- Upright of a robot arm's lift stage. It rides front to back on the arm and carries the vertical guide of a pipetting head.
- Heights are from the centre of the horizontal carriage.
- Behind: the carriage's flat face, 74 mm along its travel and 60 mm high, with M4 threads 35 × 45 mm apart. A T5 toothed belt, 10 mm wide and 2.2 mm thick with its 1.2 mm teeth, runs across the middle of this face and must pull the column.
- In front: a vertical rail 42 mm wide and 190 mm long, centred at 68 mm. Its screws stand in rows 80 mm apart, two to a row, 23 mm apart. The 74 mm carriage on it must be stopped at both rail ends.
- On top, at 245 mm: a plate with the lift motor.
- Pressing on tips loads the head with 480 N upward, 120 mm in front of the carriage face; a stalled drive gives about 940 N.
- 300 a year.

Carriage, belt, rail and motor plate all meet on this piece, so I make it one flat bar, 70 × 10 mm and 295 mm high, with the carriage on one face and the rail on the other.

- **Belt:** a groove 11 mm wide and 1.9 mm deep crosses the rear face. It pinches the 2.2 mm belt by 0.3 mm against the carriage, so that no separate clamp is needed. A groove of 1.2 mm would have to squeeze the belt by 1.0 mm, and the belt would hold the column off the carriage. The 8.1 mm left there sees at most 140 MPa at stall, about half the yield.
- **Carriage screws:** they lie under the rail. Counterbores 4 mm deep sink their heads and leave the rail a flat seat.
- **Stops:** two M6 threads beside the rail take screws whose heads catch the carriage at the rail's ends.
- **Top:** two M5 threads, 14 mm deep, hold the motor plate.

Outside the groove, the most stressed section lies across the upper carriage screws, where 54 mm of full thickness remains beside the counterbores. At stall it sees 940 × 115 / (54 × 10² / 6) = 120 MPa, under half the yield of 6061-T6; pressing tips gives 61 MPa.

Groove and counterbores lie on opposite faces, so the bar is milled from both sides, then drilled in a jig and anodised.

The part in FreeCAD (millimetres):

```python
"""Column. It rides on the arm's horizontal carriage, and clamps the belt against it in its groove.

The carriage's centre is at z = 490 and its face at x = 16; the front looks along +X.
"""

import FreeCAD as App
import Part
from FreeCAD import Vector

WALL = 10
BELT_SQUEEZE = 0.3
BELT = 2.2  # thickness with its teeth
RAIL_HEIGHT = 16
STOP_R = 5
Z_RAIL = 190
BEAM_Z = 490
STOP_OFFSET = 26
COLUMN_X = (RAIL_HEIGHT, RAIL_HEIGHT + WALL)
COLUMN_Z = (440, 735)
SLIDE_CARRIAGE_Z = 566
STAGE_HALF = 35
Z_RANGE = (-66, 50)
Z_RAIL_Z = SLIDE_CARRIAGE_Z + sum(Z_RANGE) / 2
PITCH = {3: 0.5, 4: 0.7, 5: 0.8, 6: 1, 8: 1.25}  # metric coarse
CLEAR = {3: 3.4, 4: 4.5, 5: 5.5, 6: 6.6}
RIGHT = (1, 0, 0)
UP = (0, 0, 1)


def grid(du, dv, at=(0, 0), nu=2, nv=2):
    return [(at[0] + du * (i - (nu - 1) / 2), at[1] + dv * (j - (nv - 1) / 2)) for i in range(nu if du else 1) for j in range(nv if dv else 1)]


def on(way, level, points=((0, 0),)):
    """Places on the face that looks along way; the points are the other two coordinates, in the order x, y, z."""
    k = [abs(v) for v in way].index(1)
    return [(Vector(*p[:k], level, *p[k:]), Vector(*way)) for p in points]


def rail_holes(length, wide=True, used=True):
    """A rail's holes about its middle; every second row takes screws."""
    pitch = 40 if wide else 60
    count = round(length / pitch)
    rows = [k for k in range(count) if not used or min(k, count - 1 - k) % 2 == 0]
    return [(pitch * (k - (count - 1) / 2), v) for k in rows for v in ((-11.5, 11.5) if wide else (0,))]


CARRIAGE_SCREWS = grid(35, 45)
Z_STOPS = grid(0, Z_RAIL + 2 * STOP_R, (STOP_OFFSET, Z_RAIL_Z))
COLUMN_SCREWS = grid(0, 40, (sum(COLUMN_X) / 2, 0))


def brick(x0, x1, y0, y1, z0, z1):
    return Part.makeBox(x1 - x0, y1 - y0, z1 - z0, Vector(x0, y0, z0))


def holes(shape, spots, d, depth):
    for point, way in spots:
        shape = shape.cut(Part.makeCylinder(d / 2, depth, point, way * -1))
    return shape


def tapped(shape, spots, size, depth):
    """Blind threads, drilled three pitches deeper."""
    shape = holes(shape, spots, size - PITCH[size], depth + 3 * PITCH[size])
    return holes(shape, spots, size, depth)


def upright(points, z):
    """The holes of a rail or carriage that runs up and down."""
    return [(v, z + u) for u, v in points]


carriage = on(RIGHT, COLUMN_X[1], [(u, BEAM_Z + v) for u, v in CARRIAGE_SCREWS])
p = brick(*COLUMN_X, -STAGE_HALF, STAGE_HALF, *COLUMN_Z)
p = p.cut(brick(COLUMN_X[0], COLUMN_X[0] + BELT - BELT_SQUEEZE, -STAGE_HALF, STAGE_HALF, BEAM_Z - 5.5, BEAM_Z + 5.5))
p = holes(p, carriage, CLEAR[4], WALL)
p = holes(p, carriage, 8.2, 4)
p = holes(p, on(RIGHT, COLUMN_X[1], upright(rail_holes(Z_RAIL), Z_RAIL_Z)), 4, WALL)
p = holes(p, on(RIGHT, COLUMN_X[1], Z_STOPS), 6, WALL)
p = tapped(p, on(UP, COLUMN_Z[1], COLUMN_SCREWS), 5, 14)

result = p.removeSplitter()
Part.show(result)
```
